- Three capacitor cans stand side by side, 200 mm apart, each on two posts in line from front to back. This part links their fronts, so that they steady each other sideways.
- Datum: its own middle, on the middle can's centre line.
- Six flat insulating tie plates, 44 mm wide, come forward from the cans and lie on its top face. Their M8 bolts are at x = ±24, ±176 and ±224 mm, all on one line, with 16 mm washers underneath. One more M8 bolt holds each plate to its can, 44 mm behind the strap's bolts at the outer cans and 139 mm behind them at the middle can, which stands 95 mm farther back.
- Each can is a separate electrical pole and rises to an estimated 75 kV for microseconds in a surge. The cans' sides are 50 mm apart.
- Load: a short circuit pushes a lead sideways with 353 N, 909 mm above the posts. The strap acts at 151 mm: 353 × 909/151 = 2.1 kN if it held the can alone.
- Damp outdoor air, -25 to 40 C.
- One per cubicle, 40 a year.

A metal strap would leave only the tie plates to insulate the three poles, so this one is glass-epoxy laminate, G10, which insulates and still carries tension. It is routed from 6 mm sheet, and needs no tool at 40 a year.

The strap is a plain bar, 492 × 32 mm, with six 9 mm holes. Two bolts per can, 48 mm apart, also resist twisting of a can about its upright axis, which a single bolt would not.

Between the washers of neighbouring cans lie 152 - 16 = 136 mm of laminate, well over the 50 mm between the cans' own sides.

The weakest section is at a hole: (32 - 9) × 6 = 138 mm². The full 2.1 kN makes 15 MPa there, which is low for this laminate. The width leaves 8 mm beyond each washer's rim, and the ends run 22 mm past the last holes. Corners are rounded by 3 mm.

The strap needs one tie plate at each can, 92 mm wide and 6 mm thick, on the same four bolts, in place of two of 44 mm. This is asked of the tie plates' designer. The one plate fills the width of the two, 2 × 24 + 44 = 92 mm, and the strap's size and holes suit it.

With two plates, the strap does not hold a can sideways against the full 2.1 kN. Each has one bolt at either end, so the two can swing together as a parallelogram, and only friction stops them. The load asks 2.1 × 44/4 = 23 N m of each of an outer can's four joints, and 2.1 × 139/4 = 73 N m at the middle can. An M8 bolt tightened to 15 N m clamps with about 9 kN, which holds a plate against turning up to about 11 N m.

One plate can slip only until its bolts bear on their 9 mm holes. At the middle can they then push with 2.1 × 139/48 = 6.1 kN each, about 130 MPa on 8 × 6 mm of laminate, which takes some 240 MPa on edge. The strap also bends in its own plane: at worst 2.1 × 139/2 = 146 N m on each side of the middle can. With the pull, that makes about 160 MPa at a hole, under the laminate's strength of some 250 MPa.

CAD program (CadQuery, mm):

```python
"""Cross strap. The origin is the middle of its underside; the tie plates lie on z = 6."""

import cadquery as cq

SIDES = (-1, 1)
CLEAR = {6: 6.6, 8: 9, 10: 11, 12: 13.5, 16: 17.5}
PHASE_PITCH = 200
PHASE_X = (-PHASE_PITCH, 0, PHASE_PITCH)
TIE_T = 6
TIE_W = 92  # one plate a can
TIE_X = 24
TIE_END = 16


result = (
    cq.Workplane("XY")
    .rect(2 * PHASE_PITCH + TIE_W, 2 * TIE_END)
    .extrude(TIE_T)
    .edges("|Z")
    .fillet(3)
    .pushPoints([(x + s * TIE_X, 0) for x in PHASE_X for s in SIDES])
    .circle(CLEAR[8] / 2)
    .cutThruAll()
)
```
